Radial screws hold the links of a robot arm together. At the three largest joints something must cover them, keep out dust and condensation, and come off by hand for service.

- Seat: a cylinder 181.6 mm across and 20 mm wide, set 1.2 mm below the link's 184 mm outside.
- Twelve screws end just below the seat's surface, evenly spaced round its middle.
- To get there the part must pass over the 184 mm outside, and at one joint over 187 mm.
- At two of the joints a hook-and-loop strap, 16 mm wide, is pulled tight on top.
- 2 to 8 °C, traces of gear grease, and cleaning cloths.
- It must stay put on a moving arm without adhesive, and survive being taken off and put back.
- Quantity: 900 a year.

A closed elastic ring needs no fastener and leaves no gap. NBR stands the grease and stays supple in the cold. The section is a plain rectangle, so it is compression moulded in a simple two-part tool; a strip cut to length would leave a joint that leaks.

The ring is 20 mm wide to fill its seat, less the quarter of a millimetre by which stretching narrows it. Its bore is moulded at 177 mm, 4.6 mm under the seat's diameter, which at nominal size gives 2.6% of stretch. Going over the 184 mm outside stretches it by 4%, and over 187 mm by just under 6%, which a hand can do.

Moulded rubber of this size commonly varies by about 0.8%, or 1.4 mm. With a bore only 1 mm under the seat, a ring at the large end would lie loose and let dust and damp in to the screws. At 177 mm it still sits there with 1.8% of stretch.

Being closed, the ring has to be slipped onto the neighbouring link before the two are joined. For service it is pushed aside onto that link, which bares the screws; a torn one can be replaced only with the joint apart.

The outside is moulded at 180.4 mm, which makes the wall 1.7 mm thick. On its seat the band therefore stands about half a millimetre proud. The straps then press on rubber and not on the link's edges, and a fingernail finds an edge to lift.

CAD program (OpenSCAD, mm):

```openscad
// Large band.

$fn = 360;

// depth of a band's seat; its bore is moulded so much under that, on the radius, to grip at the large end of the moulder's tolerance too
BAND_T = 1.2;
BAND_GRIP = 2.3;
BAND_WALL = 1.7;  // stands half a millimetre proud of the link, once the band is stretched onto its seat

d = 184;  // outside
band = 20;  // width of the band, and depth of the socket under it

inside = d - 2 * (BAND_T + BAND_GRIP);
outside = inside + 2 * BAND_WALL;  // as moulded
height = band;

linear_extrude(height)
    difference() {
        circle(d = outside);
        circle(d = inside);
    }
```
